A painted aluminium hand link, 5 mm thick with a round end of 34 mm, is screwed to the output of a robot's wrist. We want something under the four screw heads that keeps them from biting into the paint.

- Screws: M3 x 12 with button heads of 5.7 mm, evenly spaced on a 26 mm circle about the centre of the round end.
- The output's threads are 7 mm deep, and the screws should engage by at least 4.5 mm.
- It is visible, must not stand out past the link's round end, and has no sharp load beyond the screws' clamping.
- Indoor use. Two a robot, 2,000 a year.

One flat disc does the work of four washers and can't be fitted wrongly. It has no bends and no tight fits, so it is laser-cut from 5052 sheet and anodised.

The disc is 34 mm across, flush with the link's round end. The heads reach out to 15.9 mm from the centre, so they lie wholly on it. Four 3.4 mm holes clear the screws, and there is a 6 mm hole in the middle.

The thickness comes from the screws: 12 mm less 5 mm of link and 2 mm of sheet leaves 5 mm in the thread. Sheet of 3 mm would leave only 4 mm, too little.

CAD program (FreeCAD, mm):

```python
"""Wrist plate."""

import math
import FreeCAD as App
import Part
from FreeCAD import Vector

REAR_ANGLES = range(45, 360, 90)
MINI_CIRCLE = 26
CLEAR = {2: 2.4, 2.5: 2.9, 3: 3.4, 4: 4.5, 5: 5.5}
CENTRE = [(0, 0)]


def ring(d, angles):
    return [(d / 2 * math.cos(math.radians(a)), d / 2 * math.sin(math.radians(a))) for a in angles]


def holes(shape, top, spots, d, depth):
    drills = [Part.makeCylinder(d / 2, depth, Vector(x, y, top - depth)) for x, y in spots]
    return shape.cut(drills)


plate = Part.makeCylinder(17, 2)
plate = holes(plate, 2, ring(MINI_CIRCLE, REAR_ANGLES), CLEAR[3], 2)
plate = holes(plate, 2, CENTRE, 6, 2)

result = plate
Part.show(result)
```
